A robot arm turns on a bearing on top of a small box-shaped pedestal. This piece closes the box, carries the bearing and has the turning servo hung below it. Positions are from the turning axis.

- Pedestal: two end walls, 12 thick, centred at y ±60, each with one M4 thread at x 0. Side sheets have their outer faces at x ±46.
- Bearing: 50 × 65 × 7, lying on this piece; only its outer ring may touch. A 54 mm disc turns inside and below it.
- Bearing ring above: 92 across, M4 threads at (±28, ±28), and two 3 mm dowels at (±39, 0) that fix its position. The servo's spacers screw up through the same four points.
- Load, with the arm stalled against something: 5 N m tipping, 3.4 N m twisting.
- Rain falls on it. One to be made.

The piece is a lid, a bearing shoulder and a servo hanger at once, and a flat plate does all three. I laser-cut it from 4 mm 6061-T6, 92 × 132, so it covers the walls and the side sheets' edges.

The centre hole is 61. That leaves a 2 mm ledge under the bearing's 65 mm outer ring and 3.5 round the turning disc. Four 4.5 holes pass the spacers' studs. The two wall screws are countersunk; their heads lie outside the 92 ring.

Tipping bends the plate most across its middle, where the hole and both dowels leave 25 mm of width. Half of 5 N m on 25 × 4² / 6 = 67 mm³ is about 37 MPa.

The dowel holes are reamed with the ring screwed on, then opened to 3.02 here. The plate lifts off and returns to the same place, but the two stay a pair.

CAD program (FreeCAD, mm):

```python
"""Pedestal top."""

import FreeCAD as App
import Part
from FreeCAD import Vector

CLEAR = {2: 2.4, 3: 3.4, 4: 4.5}
SINK = {3: 6.8, 4: 9.0}  # ISO 10642 heads
SLIP = 0.02
PEDESTAL, TOP_T = (92, 132, 55), 4
WALL_T = 12
WALL_Y = (PEDESTAL[1] - WALL_T) / 2
RING_BORE = 61
RING_BOLT = 28
RING_SCREWS = [(x, y) for x in (-RING_BOLT, RING_BOLT) for y in (-RING_BOLT, RING_BOLT)]
TURN_DOWEL, RING_DOWELS = (3, 10), [(-39, 0), (39, 0)]  # ISO 2338
DOWN = Vector(0, 0, -1)


def round_holes(d, points):
    return [Part.makeCylinder(d / 2, TOP_T, Vector(x, y, 0)) for x, y in points]


def sink_holes(size, points):
    """Holes for countersunk screws, with their heads at the top."""
    d = CLEAR[size]
    heads = [Part.makeCone(SINK[size] / 2, d / 2, (SINK[size] - d) / 2, Vector(x, y, TOP_T), DOWN) for x, y in points]
    return round_holes(d, points) + heads


def pedestal_top_blank():
    length, width = PEDESTAL[:2]
    blank = Part.makeBox(length, width, TOP_T, Vector(-length / 2, -width / 2, 0))
    return blank.makeFillet(1, [e for e in blank.Edges if e.BoundBox.ZLength > TOP_T / 2])


holes = round_holes(RING_BORE, [(0, 0)]) + round_holes(CLEAR[4], RING_SCREWS)
holes += sink_holes(4, [(0, -WALL_Y), (0, WALL_Y)])
holes += round_holes(TURN_DOWEL[0] + SLIP, RING_DOWELS)

plate = pedestal_top_blank()
for hole in holes:
    plate = plate.cut(hole)

result = plate.removeSplitter()
Part.show(result)
```
